- Job: closes a window in a wall inside a robot's base and holds the two glands that grip its cable harness.
- Datum: centre of the window, seen from the connector side.
- Window: 142 wide, 70 high, with round ends. The machined pad round it runs from 104 left to 86 right, and 45 up and down. An earth terminal takes everything beyond 90 left.
- Threads in the pad: four M5, on a rectangle 154 wide and 72 high. A soft gasket lies in between.
- Glands: two M50x1.5, at 36 left and 36 right. Each has a lock nut 60 across flats.
- Load: a fitter's tug on one bundle, 200 N square to the wall.
- Surroundings: indoors, damp air, some oil mist.
- Needed: 500 a year.

The part has to span a window, carry two round glands and press evenly on a gasket. A flat plate does all three, so it is laser-cut from 3 mm DC01 and needs no bending or machining. Zinc plating keeps off rust.

At 170 x 88 mm with 8 mm corners it overlaps the window by 14 mm at the ends and 9 mm above and below, and stays 5 mm clear of the earth terminal's space. The gland holes are 50.4 mm, so the M50 threads drop through and the lock nuts hold them. At 72 mm between centres the nuts, 69.3 mm over their corners, can still turn.

Thickness follows from the tug. Taken as a beam between screws 154 mm apart, 200 N at one gland gives 200 x 41 x 113/154 = 6020 Nmm. Above and below its hole 37.6 mm of height remains, so the stress is 6020/(37.6 x 3²/6) = 107 MPa, below the 140 MPa at which DC01 may begin to yield. Four 5.5 mm holes take the M5 screws.

The model, in OpenSCAD:

```openscad
// Harness plate.

$fn = 96;

sheet = 3;
gland = 50;
gland_hole = gland + 0.4;
bulkhead_size = [170, 88];
bulkhead_radius = 8;
bulkhead_glands = [[-36, 0], [36, 0]];
screw_clearance = 5.5;  // M5
bulkhead_screws = corners(154, 72);
eps = 0.01;

function corners(wide, high) =
    [for (s = [[1, 1], [-1, 1], [-1, -1], [1, -1]]) [s[0] * wide / 2, s[1] * high / 2]];

module panel(size, radius) {
    offset(r = radius)
        square([size[0] - 2 * radius, size[1] - 2 * radius], center = true);
}

// Through holes of one diameter at each spot.
module holes(d, spots) {
    for (spot = spots)
        translate([spot[0], spot[1], -eps])
            cylinder(d = d, h = sheet + 2 * eps);
}

difference() {
    linear_extrude(height = sheet)
        panel(bulkhead_size, bulkhead_radius);
    holes(screw_clearance, bulkhead_screws);
    holes(gland_hole, bulkhead_glands);
}
```
